- Job: squeezes a rubber packing round a valve stem, steadies the stem, and lets the owner tighten the packing later with a spanner.
- Datum: end face of the valve's neck, outwards positive.
- Neck: male M20 × 1, full thread from −4.3 to the end chamfer; behind it a relief, 18.6 mm across, back to −6.7.
- Packing: 18 mm across and 5.2 tall, the top 2 mm a 45° cone; it stands on the neck's end and needs 0.6 mm of squeeze. Rubber volume 967 mm³.
- Stem: 8.85 mm shank, turning and sliding.
- Handwheel: 15 mm hub, its back face at 12.1 when shut; rim 56.8 mm across, back face at 14.9.
- Loads: 190 N from water pressure; 1.3 kN through the packing when the valve is forced open.
- Salt spray, bright finish, 20,000 a year.

A spanner needs flats, so the nut is turned from hexagon bar: C360 brass, 22.2 mm across flats, a stock 7/8 in size. That leaves 1.1 mm of wall outside the thread at the flats. The finish is chrome.

Its open end sits at −4.8. The thread is 6.2 mm deep, so 1.4 mm is left for tightening before the thread runs out. Above it a 19 mm bore and a 45° cone down to 15 mm form the gland. The roof stands 4.6 mm above the neck, which would give the 0.6 mm squeeze. The gland holds about 930 mm³ with the thread's grooves. The rubber has 4% more and hardly compresses, so it fills the gland and stops the nut up to 0.2 mm short of this place. That leaves as little as 0.4 mm of squeeze, which misses the 0.6 mm needed. The packing must be moulded 17.7 mm across instead of 18, with its height, cone angle and hole kept: its 925 mm³ then let the nut reach its place and still fill the gland.

The 9.0 mm hole guides the stem over the last 3.1 mm with 0.075 mm a side, which also keeps the rubber from squeezing out.

The nut is 12.5 mm long and ends 4.4 mm short of the hub. Its nose tapers to 13 mm, and the flats stay well behind the wheel's rim, so a spanner reaches them with the wheel in place.

The part in CadQuery (millimetres):

```python
"""Packing nut. Z = 0 is its open end, 4.8 mm behind the neck's end face; Z points outwards."""

import math
import cadquery as cq

NECK_THREAD = 20
NUT_AF = 22.2
NUT_LENGTH = 12.5
NUT_HEX = 5.1
NUT_NOSE_D = 13
NUT_HOLE = 9
NUT_BORE, NUT_THREAD_DEPTH, NUT_BORE_DEPTH, GLAND_D, GLAND_DEPTH = 19, 6.2, 7.4, 15, 9.4  # 1.4 of thread is left for take-up
NUT_CORNERS = NUT_AF / math.cos(math.radians(30))
NUT_BACK = [(NUT_AF - 0.2, 0), (NUT_CORNERS + 0.2, 1.1)]
NUT_NOSE = [(NUT_CORNERS + 0.2, NUT_HEX), (NUT_NOSE_D, NUT_LENGTH)]
GLAND = [(NUT_BORE, NUT_BORE_DEPTH), (GLAND_D, GLAND_DEPTH)]


def turned(outline):
    """Revolves an outline of (diameter, height) points about the Z axis."""
    points = [(0, outline[0][1]), *outline, (0, outline[-1][1])]
    return (
        cq.Workplane("XZ")
        .polyline([(d / 2, z) for d, z in points])
        .close()
        .revolve(360, (0, 0, 0), (0, 1, 0))
    )


part = (
    cq.Workplane("XY")
    .polygon(6, NUT_CORNERS)
    .extrude(NUT_LENGTH)
    .intersect(turned(NUT_BACK + NUT_NOSE))
)
# Thread, conical gland and the stem's guide
part = part.cut(
    turned([(NECK_THREAD, 0), (NECK_THREAD, NUT_THREAD_DEPTH), (NUT_BORE, NUT_THREAD_DEPTH), *GLAND,
            (NUT_HOLE, GLAND_DEPTH), (NUT_HOLE, NUT_LENGTH)])
)

result = part
```
